This plate is the top of a sprung drive unit in an indoor robot. It slides on two fixed posts and carries wheel, bearings and motor beneath it. Quantity: 400 a year.

Origin: above the wheel's middle, on the plate's underside. x points outward, y toward the motor.
- Posts at (0, ±65). The one at (0, -65) has 0.5 mm of play in its hole; the plate lines it up before its nut is tightened. On each post runs a linear ball bush, 21 across, whose flange lies against the underside and takes two M4 screws at 16 either side of the post, along y.
- The inner steel bracket's flange covers x -59 to -21 and y -34 to 102. It has M6 threads at (-31, -20) and (-31, 82).
- The outer bracket's flange covers x -9 to 29 and y ±34, with M6 threads at (1, ±20).
- A spring, 28 across, presses on the top round each post with 27 N.

The unit weighs about 4 kg. At the upper stop the wheel can push up with 334 N. The bushes must slide without binding.

Two bushes on fixed posts bind unless their seats are parallel and spaced as the posts are. The loose post takes up an error of 0.25 mm in the spacing, but none in parallelism. That decides both the thickness and the process. The outline is laser cut from 10 mm 6061-T6. The two 21 mm seats are then drilled and reamed H7 in one jig, 130 apart, and the M4 holes are tapped there too. Ten millimetres give the bush a long seat and the M4 screws enough thread in aluminium.

The worst load is 334 N between the posts: 334 x 130 / 4 = 10.9 N m. Across the row of M6 holes, 75 mm of width remains, and the stress stays below 9 MPa. Strength is therefore not what sets the 10 mm.

The outline covers both bracket flanges, apart from their corners, and runs out to y = 102 over the motor. At the other end it narrows to 39 mm and stops 26 beyond the post, which leaves 8 mm of metal outside the last M4 hole. The M6 holes are 6.6 mm clearance holes, as the threads are in the brackets.

The part in CadQuery (millimetres):

```python
"""Wheel plate. Its underside is z = 0; x counts from the robot's middle, so the brief's origin lies at x = WHEEL_X."""

import cadquery as cq

CLEAR = {3: 3.4, 4: 4.5, 5: 5.5, 6: 6.6, 8: 9, 10: 11}
WHEEL_X = 180
INNER_LEG = 121
OUTER_LEG = 209
LEG_HALF = 34
MOTOR_Y = 72.3
LEG_END = MOTOR_Y + 30
PLATE_T = 10
PLATE_SCREWS = [(INNER_LEG + 28, -20), (INNER_LEG + 28, 82), (OUTER_LEG - 28, -20), (OUTER_LEG - 28, 20)]
GUIDE_Y = 65
BUSH_D = 21
BUSH_SCREWS = 32
SIDES = (1, -1)


plate = (
    cq.Workplane("XY")
    .polyline([(INNER_LEG, -LEG_HALF), (WHEEL_X - 18, -GUIDE_Y - 26), (OUTER_LEG - 8, -GUIDE_Y - 26), (OUTER_LEG, -LEG_HALF), (OUTER_LEG, LEG_HALF),
               (OUTER_LEG - 10, LEG_END), (INNER_LEG, LEG_END)])
    .close()
    .extrude(PLATE_T)
    .edges("|Z")
    .fillet(10)
)
plate = (
    plate.faces("<Z")
    .workplane(origin=(WHEEL_X, 0, 0))
    .pushPoints([(0, side * GUIDE_Y) for side in SIDES])
    .cskHole(BUSH_D, BUSH_D + 1, 90)  # H7
)
plate = (
    plate.faces("<Z")
    .workplane(origin=(WHEEL_X, 0, 0))
    .pushPoints([(0, side * GUIDE_Y + end * BUSH_SCREWS / 2) for side in SIDES for end in SIDES])
    .hole(4)  # M4
)
plate = (
    plate.faces(">Z")
    .workplane(origin=(0, 0, 0))
    .pushPoints(PLATE_SCREWS)
    .hole(CLEAR[6])
)

result = plate
```
